- Side wall of a busway's 500 mm middle leg; it presses on four insulated bars, takes their heat and carries earth current.
- Datum: the leg's centre at half height, x along, y outward.
- The bar stack bears at y = 15. In a short circuit it pushes with 31 kN/m over 55 mm of height.
- Covers land at z = ±31, metal to metal. Their ribs start at y = 46; their 6.2 mm holes lie on y = 35 at x = -220, -160, -40 and 160, for M6 bolts with 14 mm washers.
- A 3 mm foam cord seals each cover along y = 20. It needs a third of squeeze and turns at 9 mm radius.
- The legs' channels join along x = -250 - y and x = 250 - y. At the second joint the stack bends round this wall with a 5.5 mm inside radius.
- Indoors, IP54.
- 1,000 a year; six channel lengths per product can share a profile.

Fault force sets the web. 31 kN/m over 55 mm is 0.56 N/mm². Across the 58 mm between the flanges' middles that gives 0.56 x 58² / 8 = 235 N·mm per mm, or 39 MPa in a 6 mm web. Welded 6063 holds about 65 MPa; a 4 mm web would see 88 MPa.

The profile is extruded, since six lengths per product share the die, then sawn at 45° and welded to its neighbours. Aluminium carries both heat and earth current well.

The 4 mm flanges point outward, so nuts are reached from the open side. They end at y = 44, which is 2 mm past the washers and 2 mm short of the covers' ribs.

Each flange has a groove 2 mm deep, which squeezes the 3 mm cord by a third and still lets the cover land on metal. At the mitres the grooves are recut on a curve for the cord.

Inside the second elbow the web's corner is rounded to 8 mm. That is more than the stack's 5.5 mm, so it cannot dig into the insulation.

The model, in OpenSCAD:

```openscad
// Back channel.

$fn = 96;

OFFSET = 500;
WIDTH = 128;
HEIGHT = 114;
WALL = 3;
CORNER = OFFSET / 2;
INNER = 1;  // at a mitre, the wall lies inside the bend, or outside it
OUTER = -1;
TRAY = 23;  // depth inside the rims
RIB_AT = 46;
PROFILE_R = 0.5;
COVER_HIGH = WALL + TRAY;
ROOM_HIGH = HEIGHT - 2 * COVER_HIGH;
BARS = 4;
BAR_THICK = 6;
FILM = 0.5;  // two layers of 0.25
WRAP = 0.5;  // two turns of 0.25 round the whole stack
LINER = 0.5;  // thickness
STACK_PITCH = BAR_THICK + 2 * FILM;
STACK_HALF = BARS / 2 * STACK_PITCH + WRAP + LINER;
WEB = 6;  // the web bears a short circuit even where welding has softened it
FLANGE = 4;
FLANGE_R = 4;
WEB_IN = STACK_HALF;
WEB_OUT = WEB_IN + WEB;
FLANGE_PLAY = 2;  // to the cover's rib, for the scatter of stack and weldments
FLANGE_EDGE = RIB_AT - FLANGE_PLAY;
NOSE_R = 8;  // on the webs inside each elbow, clear of the stack's bend
CORD = 3;  // the seal to each cover
GROOVE_AT = 20;
GROOVE_WIDE = 3.2;
GROOVE_DEEP = 2;
CORD_R = 3 * CORD;  // round the elbows
BOLT_HOLE = 6.2;  // covers and flanges are drilled together before coating, clamped on a steel dummy of the stack
BOLT_ROW = 35;  // both covers have the same pattern
CORNER_BOLT = 30;
FIRST_BOLT = 90;
MIDDLE_BOLT = -40;
EPS = 0.01;

middle_bolts = [MIDDLE_BOLT, FIRST_BOLT - CORNER, CORNER - FIRST_BOLT, CORNER_BOLT - CORNER];

module grooved_block() {
    difference() {
        translate([WEB_IN, -ROOM_HIGH / 2])
            square([FLANGE_EDGE - WEB_IN, ROOM_HIGH]);
        for (end = [0, 1])
            mirror([0, end])
                translate([GROOVE_AT - GROOVE_WIDE / 2, ROOM_HIGH / 2 - GROOVE_DEEP])
                    square([GROOVE_WIDE, GROOVE_DEEP + 1]);
    }
}

module channel_profile() {
    // Outer corners
    offset(r = PROFILE_R) offset(delta = -PROFILE_R)
        difference() {
            // Corners at the bottom of the grooves
            offset(r = -PROFILE_R) offset(delta = PROFILE_R)
                grooved_block();
            translate([WEB_OUT + FLANGE_R, -ROOM_HIGH / 2 + FLANGE + FLANGE_R])
                offset(r = FLANGE_R)
                    square([WIDTH - 2 * FLANGE_R, ROOM_HIGH - 2 * FLANGE - 2 * FLANGE_R]);
        }
}

// The web's nose
module nose_cut(corner, way) {
    translate([corner - way * WEB_IN, WEB_IN])
        linear_extrude(2 * HEIGHT, center = true)
            difference() {
                square(2 * NOSE_R, center = true);
                translate([-way * NOSE_R, NOSE_R])
                    circle(NOSE_R);
            }
}

// The cords' grooves, recut through the weld with a radius for the cord to lie on
module cord_cut(corner, way, side) {
    for (end = [0, 1])
        mirror([0, 0, end])
            translate([corner - way * side * GROOVE_AT, GROOVE_AT, ROOM_HIGH / 2 - GROOVE_DEEP])
                linear_extrude(GROOVE_DEEP + EPS)
                    difference() {
                        translate([-way * CORD_R / 2, side * CORD_R / 2])
                            square(CORD_R, center = true);
                        translate([-way * CORD_R, side * CORD_R])
                            circle(CORD_R - GROOVE_WIDE / 2);
                    }
}

// A length of the extrusion, sawn to the plan and drilled.
//
// elbows: for each mitre, the x of the centre line's corner, the way that this end points, and whether it lies inside or outside the bend.
module channel(plan, bolts, elbows) {
    difference() {
        intersection() {
            rotate([90, 0, 90])
                linear_extrude(2 * OFFSET, center = true)
                    channel_profile();
            linear_extrude(2 * HEIGHT, center = true)
                polygon(plan);
        }
        for (elbow = elbows) {
            if (elbow[2] == INNER)
                nose_cut(elbow[0], elbow[1]);
            cord_cut(elbow[0], elbow[1], elbow[2]);
        }
        for (x = bolts)
            translate([x, BOLT_ROW, 0])
                cylinder(h = HEIGHT, d = BOLT_HOLE, center = true);
    }
}

plan = [[-CORNER, 0], [CORNER, 0], [CORNER - RIB_AT, RIB_AT], [-CORNER - RIB_AT, RIB_AT]];

channel(plan, middle_bolts, [[-CORNER, -1, OUTER], [CORNER, 1, INNER]]);
```
